- Link between the shoulder and elbow housings of a robot arm.
- Distance between the housings' faces: 631 mm. The outside should meet them smoothly, at 176 mm diameter at the shoulder and 150 at the elbow.
- A sleeve from each end piece enters the tube by 25 mm: 159.9 mm diameter at the shoulder, 143.9 at the elbow.
- A 4 mm pin, 18 mm from each end, sets the angle between the joints.
- An 8 mm harness and a 6 mm air hose run through.
- Peak moment: 738 N m at the shoulder, 433 N m at the elbow; the link should be light and stiff.
- Wiped clean, touched by people.
- 150 a year.

A round tube resists bending in every direction and twist as well, and the housings are round already. I turn it from drawn 6061-T6 tube and leave the 142 mm bore as bought along most of the length.

The outside flares from 150 mm to 176 mm near the shoulder, with large radii. Past the flare, at 152 mm outside, 738 N m gives 738 000 / 82 200 mm³ = 9 MPa. The 4 to 5 mm wall is there for stiffness and dents, not strength.

Each end has a bored seat 25 mm deep with a shoulder, 160 and 144 mm in diameter. That leaves 0.05 mm all round the sleeves for adhesive. If all 738 N m came as twist, the smaller bond would see 0.9 MPa. The pin holes are reamed together with the sleeves. Anodising finishes the outside.

The part in build123d (millimetres):

```python
"""Upper arm tube."""

import math
from types import SimpleNamespace as Sizes
from build123d import *

PITCH = {3: 0.5, 4: 0.7, 5: 0.8, 6: 1, 8: 1.25, 10: 1.5, 12: 1.75, 15: 1, 16: 1, 18: 1, 20: 1.5, 22: 1.5}
UPPER_ARM = 862
TRIM_W = 5
MEGA_FIT, MICRO_FIT = Sizes(mouth=12, plug=24, z=9, pegs=(8.55, 3.02)), Sizes(mouth=7, plug=17, z=6, pegs=(2.35, 1.74))


def plug(kind, out, turn, inward=True):
    """A socket so far out from a board's middle; its mouth looks along the place's y."""
    return Sizes(kind=kind, place=Rot(0, 0, turn - 90) * Pos(0, out) * Rot(0, 0, 180 * inward))


def joint_size(**given):
    """A joint along its axis, from the mouth of its housing (z = 0) inward. Screw sets are (thread, length, count, circle).
    use names its brake and its board; the harness comes in by the first of its sockets and goes on by the second."""
    j = Sizes(**given)
    j.z_ring = j.z_main + j.main_w  # back of the crossed roller bearing
    j.z_shoulder = j.z_ring + j.lip  # the housing's shoulder
    j.z_web = j.z_ring + 1 + j.cup_l  # back of the gear
    j.z_stator = j.z_web + j.web + j.winding + 1
    j.z_end = j.z_stator + j.stack + j.winding + 2  # end of the motor support
    j.z_brake = j.z_end + 7
    j.z_board = j.z_brake + j.rear.standoff
    return j


ARM_REAR = Sizes(name="arm", journal=40, bearing=52, bearing_name="6808", tube=25, way=20, seal=42, brake=76, brake_l=18, brake_screws=(4, 25, 3, 64),
                 standoff=28, standoffs=90, board=106, board_hole=22, rings=(45, 50, 65), notch=(38.5, 28, 8), motor_plug=46, motor_pegs=(2.33, 10.87),
                 plugs={"shaft": plug(MEGA_FIT, 38, 180), "branch": plug(MEGA_FIT, 43.5, 90, False), "wrists": plug(MICRO_FIT, 37, 225)})
LARGE = joint_size(name="large", gear=40, r=88, wall=8, band=18, spigot=150, spigot_l=22, spigot_wall=9, radial=(6, 20, 16), disc=12, seat=158, z_main=8, main_w=24, race=120,
                   lip=5, collar=22, neck=132, hub=70, hub_t=6, boss_l=10, cup=102, cup_l=44, spline=124, spline_t=20, web=10, stator=115, rotor=82, stack=32, winding=6,
                   outer=(6, 35, 12, 144), output=(8, 25, 8, 94), flex=(8, 30, 10, 52), circular=(5, 30, 16, 113), plate=(4, 16, 3, 123), pin=(8, 20), rear=ARM_REAR,
                   use="arm", sockets=("shaft", "branch"), rated=345, peak=738, speed=120)
MEDIUM = joint_size(name="medium", gear=32, r=75, wall=5, band=15, spigot=130, spigot_l=19, spigot_wall=8, radial=(5, 16, 12), disc=10, seat=138, z_main=8, main_w=20, race=104,
                    lip=4, collar=20, neck=114, hub=58, hub_t=5, boss_l=8, cup=82, cup_l=36, spline=106, spline_t=16, web=10, stator=96, rotor=68, stack=28, winding=5,
                    outer=(5, 30, 8, 126), output=(6, 20, 8, 80), flex=(6, 25, 12, 44), circular=(4, 25, 16, 98), plate=(4, 16, 3, 104), pin=(6, 16), rear=ARM_REAR,
                    use="elbow", sockets=("branch", "wrists"), rated=178, peak=433, speed=150)
SHOULDER_HOUSING = Sizes(j=LARGE, reach=148, branch=119, blend=14, seam=(36, 46), lid=0, driven=True, trim=0, root=2.5)
ELBOW_HOUSING = Sizes(j=MEDIUM, reach=131, branch=112, blend=14, seam=(38, 35), lid=0, driven=True, trim=TRIM_W, root=2.5)
UPPER_L = UPPER_ARM - SHOULDER_HOUSING.branch - ELBOW_HOUSING.branch
UPPER_BORE = 142
END_SEAT = {"large": 160, "medium": 144, "small": 98}
BOND_L = 25
END_PIN = (4, 12)
END_PIN_Z = 18


def outline(points):
    """A face through corners (x, y). A third number rounds that corner, or chamfers it if negative."""
    ends = []
    for before, point, after in zip([points[-1], *points], points, [*points[1:], points[0]]):
        corner, size = Vector(point[:2]), point[2] if len(point) > 2 else 0
        a, b = ((Vector(p[:2]) - corner).normalized() for p in (before, after))
        half = math.acos(max(-1, min(1, a.dot(b)))) / 2
        back = size / math.tan(half) if size > 0 else -size
        ends.append((corner + a * back, corner + (a + b).normalized() * (size / math.sin(half) - size) if size > 0 else None, corner + b * back))
    edges = []
    for (start, middle, end), following in zip(ends, [*ends[1:], ends[0]]):
        if (end - start).length > 1e-6:
            edges.append(Edge.make_line(start, end) if middle is None else Edge.make_three_point_arc(start, middle, end))
        if (following[0] - end).length > 1e-6:
            edges.append(Edge.make_line(end, following[0]))
    face = Face(Wire(edges))
    return face if face.normal_at().Z > 0 else -face


def turned(part, points):
    """Revolves a half section, given as (diameter, z) or (diameter, z, corner), about z."""
    part.profile = outline([(p[0] / 2, *p[1:]) for p in points])
    revolve(Plane.XZ * part.profile, Axis.Z)


def holes(part, spots, d, depth, counterbore=None, countersink=0, thread=0, ream=False):
    """Holes that go in along each spot's -z. counterbore: (diameter, depth); thread: the depth that is tapped."""
    core, above = d - PITCH[d] if thread else d, 0.2
    wall = [(d, -thread), (core, -thread)] if 0 < thread < depth else []
    foot = core if wall else d
    if counterbore:
        mouth = [(counterbore[0], above), (counterbore[0], -counterbore[1]), (d, -counterbore[1])]
    else:
        mouth = [(countersink + 2 * above, above), (d, (d - countersink) / 2)] if countersink else [(d, above)]
    section = [(0, above), *mouth, *wall, (foot, -depth), (0, -depth)]
    tool = Solid.revolve(Plane.XZ * outline([(a / 2, z) for a, z in section]), 360, Axis.Z)
    add([tool.moved(spot) for spot in spots], mode=Mode.SUBTRACT)
    part.holes = [*getattr(part, "holes", []), *(Sizes(at=s.position, along=-s.z_axis.direction, d=d, core=core, depth=depth, counterbore=counterbore,
                                                       countersink=countersink, thread=thread, ream=ream) for s in spots)]


def finished(part):
    """The solid, with the turned section and the holes that it was built from."""
    piece = part.part
    piece.holes, piece.profile = getattr(part, "holes", []), getattr(part, "profile", None)
    return piece


def circle_of(d, count, z=0, turn=Location(), start=0, centre=(0, 0)):
    return [Pos(*centre) * Rot(0, 0, start + 360 * k / count) * Pos(d / 2, 0, z) * turn for k in range(count)]


def round_about(d, count, z, start=None):
    """Spots on a cylinder, looking outward."""
    return circle_of(d, count, z, Rot(0, 90, 0), 180 / count if start is None else start)


def end_pin(d, z=END_PIN_Z):
    """The spot of a tube end's pin, on a diameter."""
    return round_about(d, 1, z, 90)


def end_seat(j, z, way):
    """Of a tube's half section: from its mouth at z to the shoulder."""
    return [(END_SEAT[j.name], z, -0.5), (END_SEAT[j.name], z + way * BOND_L)]


def end_pin_holes(part, j, outside, z):
    holes(part, end_pin(outside, z), END_PIN[0], (outside - END_SEAT[j.name]) / 2 + 1, ream=True)


step = END_SEAT["large"] - 2
with BuildPart() as part:
    turned(part, [(2 * LARGE.r, 0, -0.3), (2 * LARGE.r, 30, 200), (2 * MEDIUM.r + 2, 105, 400), (2 * MEDIUM.r, UPPER_L, -0.3), *end_seat(MEDIUM, UPPER_L, -1),
                  (UPPER_BORE, UPPER_L - BOND_L), (UPPER_BORE, 95), (step, BOND_L + 15), (step, BOND_L), *end_seat(LARGE, 0, 1)[::-1]])
    end_pin_holes(part, LARGE, 2 * LARGE.r, END_PIN_Z)
    end_pin_holes(part, MEDIUM, 2 * MEDIUM.r, UPPER_L - END_PIN_Z)

result = finished(part)
```
